- Carries a robot's curved door round a central hub, 100° from shut to open. 3,000 a year.
- Datum: door axis, underside of this part; bearings from its centre line, mm.
- Hub: 33 spigot, three M4 on radius 21.5.
- Gear rack underneath: M3 at radius 167, at 0, ±25, ±50°.
- Door: inside radius 194.8, M3 screws at height 19, at 0 and ±44°.
- Lock: 10 mm bolt from below, 130 out, 6 off the centre line on the opening side; needs about 3 of slack towards opening. Somebody may force the door with 300 N along its curve at its edge, radius 198 and 55° off the centre line.
- Stop posts, 14 diameter, centred 29 off the centre line, 105 out, one at each end of travel.
- Inductive switches 1.2 below, 130 out, sense its edges.
- Fixed pillars reach radius 147. A fixed mast reaches radius 167; its nearest corner is 158° from the shut centre line, towards opening. A plate of radius 184 lies at height 16.

The switches need metal to sense and the lock needs strength in the plane of the sheet, so this is 3 mm steel, laser cut, bent, tapped and zinc plated.

A spoke 44 mm wide runs from the hub, and its edges meet the stop posts exactly at the ends of travel. It carries an arc from radius 150 to 187 for the rack, 3 mm outside the pillars. The arc ends 56° to each side, which leaves 8 mm to the mast when the door is open. Three tabs bend up between the plate above and the door. They are 14 mm wide: being flat, their corners stand 194.78 mm from the axis, just inside the door's curve.

The lock's slot is 14 x 11 mm and leaves 3.5 mm of play towards opening, so the bolt drops in slightly before the stop. Forced with 300 N at the door's edge, the spoke bends with 300 × (198 − 130 × cos 55°) = 37 N·m at the slot. The section there has a modulus of about 800 mm³, so the stress is 46 MPa.

CAD program (build123d, mm):

```python
"""Door arm. A spoke with the slot for the lock's bolt, an arc that carries the rack, and three tabs for the door."""

import math
from build123d import *

DOOR_R = 198
DOOR_Z0 = 604
DOOR_SCREWS, DOOR_SCREW_Z = (-44, 0, 44), 620  # bearings; this height, DOOR_Z0 and ARM_Z count from the ground, the part itself from its underside
RACK_HALF = 56
RACK_SCREW_R = 167
RACK_SCREWS = (-50, -25, 0, 25, 50)
ARM_T, ARM_W, ARM_EYE_R, ARM_R0, ARM_R1, TAB_W, TAB_R = 3, 44, 30, 150, 187, 14, 194.65
ARM_Z = DOOR_Z0 - ARM_T
HUB_SPIGOT_D = 33
HUB_SCREW_R = 21.5
LOCK_AT = (-6, -130)
BOLT_D = 10
BOLT_PLAY = 1
BOLT_SLACK = 3
CLEAR = {3: 3.4, 4: 4.5, 5: 5.5, 6: 6.6}  # ISO 273 medium


def tan(angle):
    return math.tan(math.radians(angle))


def polar(r, bearing):
    """x, y at a radius and a bearing from the front."""
    return r * math.sin(math.radians(bearing)), -r * math.cos(math.radians(bearing))


def outward(r, bearing, z, lean=0):
    """A plane on a round wall, its normal pointing out and `lean` degrees up."""
    x, y = polar(1, bearing)
    return Plane((r * x, r * y, z), x_dir=(-y, x, 0), z_dir=(x, y, tan(lean)))


DOOR_SEATS = [outward(DOOR_R - 0.4, a, DOOR_SCREW_Z).location for a in DOOR_SCREWS]
HUB_POINTS = [polar(HUB_SCREW_R, a) for a in (0, 120, 240)]
RACK_POINTS = [polar(RACK_SCREW_R, a) for a in RACK_SCREWS]


def sector(half):
    """A wedge to both sides of the front."""
    return [(0, 0), polar(400, -half), polar(400, half)]


def bent_strip(plane, line, t, r, width):
    """Sheet of thickness t along a middle line, with inside bend radius r."""
    points = [Vector(p) for p in line]
    normals = [Vector(0, 0, 1).cross(b - a).normalized() for a, b in zip(points, points[1:])]
    mitres = [(a + b) / (1 + a.dot(b)) * t / 2 for a, b in zip(normals[:1] + normals, normals + normals[-1:])]
    with BuildSketch() as section:
        Polygon(*[p - m for p, m in zip(points, mitres)], *[p + m for p, m in zip(points, mitres)][::-1], align=None)
        for before, p, m in zip(points, points[1:-1], mitres[1:]):
            for corner in (p + m, p - m):
                fillet(section.vertices().sort_by_distance(corner)[0], r if (corner - p).dot(before - p) > 0 else r + t)
    with BuildPart() as strip:
        with BuildSketch(plane):
            add(section.sketch)
        extrude(amount=width / 2, both=True)
    return strip.part


t = ARM_T
tab = bent_strip(Plane.YZ, [(10 - ARM_R1, t / 2), (t / 2 - TAB_R, t / 2), (t / 2 - TAB_R, DOOR_SCREW_Z + 6 - ARM_Z)], t, t, TAB_W)
with BuildPart() as arm:
    with BuildSketch() as outline:
        Circle(ARM_R1)
        Circle(ARM_R0, mode=Mode.SUBTRACT)
        Polygon(*sector(RACK_HALF), align=None, mode=Mode.INTERSECT)
        Rectangle(ARM_W, ARM_R0 + 5, align=(Align.CENTER, Align.MAX))
        fillet(outline.vertices().filter_by(lambda v: v.Y < -50), 6)
        Circle(ARM_EYE_R)
        for points, d in (([(0, 0)], HUB_SPIGOT_D + 0.2), (HUB_POINTS, CLEAR[4]), (RACK_POINTS, 3)):
            with Locations(points):
                Circle(d / 2, mode=Mode.SUBTRACT)
        with Locations((LOCK_AT[0] + BOLT_SLACK / 2, LOCK_AT[1])):
            SlotCenterToCenter(BOLT_SLACK, BOLT_D + BOLT_PLAY, mode=Mode.SUBTRACT)
    extrude(amount=t)
    with Locations([Rot(0, 0, a) for a in DOOR_SCREWS]):
        add(tab)
    with Locations([Pos(0, 0, -ARM_Z) * seat for seat in DOOR_SEATS]):
        Cylinder(1.5, 20, mode=Mode.SUBTRACT)

result = arm.part
```
